A flat cable of ten cores, 10 mm wide and 1 mm thick, hangs in a loop beside a vertical slide, and its moving end needs a firm seat. The slide offers the right-hand face of a lug, 16 mm high, which spans 14 to 51 mm rearward of the guide rail's middle, with M3 threads, 7 mm deep, 20.5 mm rearward and 4 and 12 mm above the lug's underside. The cable runs upright, centred 49 mm rearward; its fixed leg hangs 37 mm to the right of the lug's face, and it must not bend tighter than 10 mm radius. A small clamp with M2.5 screws 14.6 mm apart presses it down, a cover stands 61.5 mm rearward, and the slide moves 190 mm at 60 mm/s. Yearly need: 200.

The cable's middle is only 2 mm inside the lug's end, so the clamp's outer screw, at 56.3 mm, would miss the lug. A small bar carries the seat outward: 43 mm long, from 17 to 60 mm, which stops 1.5 mm short of the cover.

It is milled from 6061 and 6 mm thick. That gives the clamp's M2.5 screws 6 mm of thread. It also puts the cable 6.5 mm to the right of the lug's face, so the loop is 30.5 mm wide and its radius is 15 mm, well above the limit.

Two 3.4 mm holes match the lug's threads, one above the other near the inner end. The bar is as high as the lug, 16 mm, so it adds nothing above or below it. The load is only the cable, and an overhang of 9 mm needs no rib.

CAD program (CadQuery, mm):

```python
"""Z cable bar. Carries the moving end of the Z flat cable.

x points to the right, and the lug's face lies at x = -23; y runs rearward from the guide rail's middle; z points up, and the lug's underside lies at z = 130.
"""

import cadquery as cq

CLEAR = {2.5: 2.9, 3: 3.4, 4: 4.5, 5: 5.5, 6: 6.6}
SMALL_CLAMP_SCREWS = (-7.3, 7.3)
Z_RAIL_Y = -15
Z_CABLE_Y = 34
SPINE_X = (-23, -17)
LUG_Z = (130, 146)
Z_BAR_Y, Z_BAR_SCREWS = (17, 60), [(20.5, 134), (20.5, 142)]

SLIDE_CLAMP_AT = (Z_CABLE_Y - Z_RAIL_Y, sum(LUG_Z) / 2)

t, (y, z) = SPINE_X[1] - SPINE_X[0], SLIDE_CLAMP_AT
bar = (
    cq.Workplane("YZ", origin=(SPINE_X[0], 0, 0))
    .moveTo(sum(Z_BAR_Y) / 2, sum(LUG_Z) / 2)
    .rect(Z_BAR_Y[1] - Z_BAR_Y[0], LUG_Z[1] - LUG_Z[0])
    .extrude(t)
    .edges("|X")
    .fillet(1.5)
    .copyWorkplane(cq.Workplane("YZ", origin=(SPINE_X[1], 0, 0)))
    .pushPoints(Z_BAR_SCREWS)
    .hole(CLEAR[3])
    .copyWorkplane(cq.Workplane("YZ", origin=(SPINE_X[1], 0, 0)))
    .pushPoints([(y + v, z) for v in SMALL_CLAMP_SCREWS])
    .hole(2.5)
)

result = bar
```
